A robot's driven wheel hangs on this arm, which swings 4.6° down and 11.7° up. Take x outward from the vehicle's middle, y from the axle toward the pivot, and z up from the axle. The pivot is an 8 mm pin at y 104, z 35.5, between cheeks at x 91 and 147, running in flanged bushes of 10 mm outside diameter, 9 mm long under a 1 mm flange. The axle starts at x 156 with a 15 mm collar, 5 mm long, then has flats 13 mm across out to x 192. A cap below clamps it with four M5 screws at x 163 and 185, y ±12. A spring unit's eye, 9.6 mm wide and 14 mm in diameter, sits at x 138, y 10, z 11 on a 6 mm shoulder screw with an M5 end. A 6 mm cable leaves the axle's inner end and must rise past the arm. The tyre, centred at x 245 with a radius of 82.5 mm, brings up to 196 N upward, 157 N sideways and 11 N·m of motor torque. Yearly need: 600.

Seen from the side, the arm is one constant shape: a head over the axle, a web sloping at 16° and a round pivot boss. I extrude that section in 6061-T6 and mill the plan from it, so the side profile needs no milling.

The boss is 53.2 mm long, nearly the full space between the cheeks. This sets the bushes 44 mm apart between centres. The wheel's tilting moment of 43 N·m then puts about 980 N on each. Their 10 mm seats are reamed in one pass, so they line up.

Two windows leave an outer, a diagonal and an inner member in the 14 mm web. The larger window also takes the spring eye, in a slot 10 mm wide, and lets the cable rise. The shoulder screw is held on both sides of that slot.

The axle's seat is 6.5 mm deep, half the width across its flats. A deeper pocket holds the collar, so the axle can't pull out. An 8 mm groove turns the cable back from the axle's end.

The model, in CadQuery:

```python
"""Right swing arm. Outward is -x here, so the brief's x values are negative; y and z are as in the brief."""

import math
import cadquery as cq

WHEELBASE, TRACK = 452, 490
TYRE_D = 165
AXLE_Y, AXLE_Z = WHEELBASE / 2, TYRE_D / 2
BEARING_BORE = 15
AXLE_END = -89
AXLE_AF = 13
AXLE_COLLAR = 5
PIVOT_Y, PIVOT_Z = 122, 118
BLOCK_OUT = 192
HEAD_IN = 127
HEAD_HALF = 16.5
HEAD_H = 17
HEAD_NOSE = 11
CAP_SCREW_X = (163, 185)
CAP_SCREW_Y = 12
CAP_SEAT = 10
WEB_ANGLE, WEB_T, BOSS_R = 16, 14, 10
BOSS_IN, BOSS_OUT, ARM_KNEE = 92.4, 145.6, 70
SEAT_END, SEAT_W, WAY_R, WAY_W, WAY_DEPTH = 152, 15.1, 19, 8, 4  # axle seat and cable way
BUSH_D = 10
LEAD_IN = 0.4
SHOCK_X = 138
EYE_Y = 10
EYE_Z = 11
EYE_PIN = 6
EYE_SLOT = 10
CLEAR = {3: 3.4, 4: 4.5, 5: 5.5}
PITCH = {3: 0.5, 4: 0.7, 5: 0.8, 6: 1}


def sin(degrees):
    return math.sin(math.radians(degrees))


def cos(degrees):
    return math.cos(math.radians(degrees))


def tan(degrees):
    return math.tan(math.radians(degrees))


CAP_HOLES = [(x, s * CAP_SCREW_Y) for x in CAP_SCREW_X for s in (-1, 1)]


def rounded(points):
    """The corners (x, y) or (x, y, radius) of a closed outline as (start, middle, end) of their arcs."""
    corners = []
    for before, here, after in zip(points[-1:] + points[:-1], points, points[1:] + points[:1]):
        p = cq.Vector(*here[:2])
        if len(here) == 2:
            corners.append((p, None, p))
            continue
        u, v = (cq.Vector(*before[:2]) - p).normalized(), (cq.Vector(*after[:2]) - p).normalized()
        half = math.degrees(u.getAngle(v)) / 2
        corners.append((p + u * (here[2] / tan(half)), p + (u + v).normalized() * (here[2] / sin(half) - here[2]), p + v * (here[2] / tan(half))))
    return corners


def outline(work, points):
    """A closed wire on the workplane through the points; a third number rounds that corner."""
    corners = rounded(points)
    at = corners[-1][2]
    work = work.moveTo(at.x, at.y)
    for start, middle, end in corners:
        if (start - at).Length > 1e-6:
            work = work.lineTo(start.x, start.y)
        if middle is not None:
            work = work.threePointArc((middle.x, middle.y), (end.x, end.y))
        at = end
    return work.close()


BOSS_AT = (AXLE_Y - PIVOT_Y, PIVOT_Z - AXLE_Z)
WEB_ROOT = BOSS_AT[0] - (BOSS_AT[1] - BOSS_R / cos(WEB_ANGLE)) / tan(WEB_ANGLE)  # the web's underside is tangent to the boss
WEB = cq.Plane(origin=(0, WEB_ROOT, 0), xDir=(1, 0, 0), normal=(0, -sin(WEB_ANGLE), cos(WEB_ANGLE)))
ARM_PLAN = [(HEAD_IN, -45), (BLOCK_OUT, -45), (BLOCK_OUT, 7), (BOSS_OUT, ARM_KNEE, 8), (BOSS_OUT, 110), (BOSS_IN, 110), (BOSS_IN, ARM_KNEE + 6), (HEAD_IN, 6, 8)]
ARM_WINDOWS = [
    [(SHOCK_X - EYE_SLOT / 2, -14, 3.2), (SHOCK_X + EYE_SLOT / 2, -14, 3.2), (SHOCK_X + EYE_SLOT / 2, 12), (149, 42, 4), (130, ARM_KNEE, 4), (105, ARM_KNEE, 4), (SHOCK_X - EYE_SLOT / 2, 14)],
    [(152, 12, 3.2), (178, 12, 3.2), (157, 40, 3.2)],
]
AXLE_IN = TRACK / 2 + AXLE_END
EYE_THREAD, COLLAR_DEPTH = 11, BEARING_BORE / 2 + 0.2


def arm_section():
    """The extruded section: head, sloping web and pivot boss."""
    on_web = lambda s, n: (WEB_ROOT + s * cos(WEB_ANGLE) - n * sin(WEB_ANGLE), s * sin(WEB_ANGLE) + n * cos(WEB_ANGLE))
    length = (BOSS_AT[0] - WEB_ROOT) * cos(WEB_ANGLE) + BOSS_AT[1] * sin(WEB_ANGLE)
    meets_head = (HEAD_H - WEB_T * cos(WEB_ANGLE)) / sin(WEB_ANGLE)
    return [(-HEAD_HALF, 0), (WEB_ROOT, 0), (*on_web(length + BOSS_R, 0), BOSS_R), (*on_web(length + BOSS_R, 2 * BOSS_R), BOSS_R), (*on_web(length - 5, 2 * BOSS_R), 8),
            (*on_web(length - 16, WEB_T), 6), (*on_web(meets_head, WEB_T), 6), (-5, HEAD_H, 3), (-HEAD_HALF, HEAD_NOSE, 1)]


def through_web(points):
    """A prism square to the web, right through the arm."""
    return outline(cq.Workplane(WEB).workplane(offset=-5), points).extrude(40)


def seat_pocket(end, depth):
    """A pocket in the underside, from the seat's inner end to x = end."""
    return (
        cq.Workplane("XY")
        .box(end - SEAT_END, SEAT_W, depth, centered=(False, True, False))
        .edges("|Z")
        .fillet(3.2)
        .translate((SEAT_END, 0, 0))
    )


def cable_way():
    """The groove in which the motor's cable turns back from the axle's end."""
    at = lambda r, angle: (AXLE_IN + r * cos(angle), WAY_R + r * sin(angle))
    inner, outer = WAY_R - WAY_W / 2, WAY_R + WAY_W / 2
    return (
        cq.Workplane("XY")
        .moveTo(*at(inner, 165))
        .threePointArc(at(inner, 217.5), at(inner, 270))
        .tangentArcPoint(at(outer, 270), relative=False)
        .threePointArc(at(outer, 217.5), at(outer, 165))
        .tangentArcPoint(at(inner, 165), relative=False)
        .close()
        .extrude(WAY_DEPTH)
    )


def pivot_bore():
    """The bush's bore, with a lead-in at both mouths."""
    r = BUSH_D / 2
    return (
        cq.Workplane("XY", origin=(0, *BOSS_AT))
        .polyline([(BOSS_IN, 0), (BOSS_IN, r + LEAD_IN), (BOSS_IN + LEAD_IN, r),
                   (BOSS_OUT - LEAD_IN, r), (BOSS_OUT, r + LEAD_IN), (BOSS_OUT, 0)])
        .close()
        .revolve(360, (0, 0), (1, 0))
    )


def eye_hole(x, d, depth):
    """A hole on the shock eye's axis, from x outward."""
    return cq.Workplane("YZ", origin=(x, EYE_Y, EYE_Z)).circle(d / 2).extrude(depth)


def make_left_arm():
    arm = outline(cq.Workplane("YZ", origin=(BOSS_IN, 0, 0)), arm_section()).extrude(BLOCK_OUT - BOSS_IN)
    arm = arm.intersect(through_web(ARM_PLAN))
    for window in ARM_WINDOWS:
        arm = arm.cut(through_web(window))

    arm = arm.cut(seat_pocket(BLOCK_OUT + 10, AXLE_AF / 2))
    # The deeper end of the seat, in which the axle's collar lies
    arm = arm.cut(seat_pocket(AXLE_IN + AXLE_COLLAR + 0.3, COLLAR_DEPTH))
    arm = arm.cut(cable_way())

    arm = arm.cut(cq.Workplane("XY").pushPoints(CAP_HOLES).circle(CLEAR[5] / 2).extrude(CAP_SEAT))
    arm = arm.cut(cq.Workplane("XY", origin=(0, 0, CAP_SEAT)).pushPoints(CAP_HOLES).circle(10 / 2).extrude(HEAD_H))

    arm = arm.cut(pivot_bore())

    # Blind coarse thread, drilled three pitches deeper
    thread_x = SHOCK_X + EYE_SLOT / 2
    arm = arm.cut(eye_hole(HEAD_IN, EYE_PIN, SHOCK_X - HEAD_IN))
    arm = arm.cut(eye_hole(thread_x, 5 - PITCH[5], EYE_THREAD + 3 * PITCH[5]))
    arm = arm.cut(eye_hole(thread_x, 5, EYE_THREAD))
    return arm


result = make_left_arm().mirror("YZ")
```
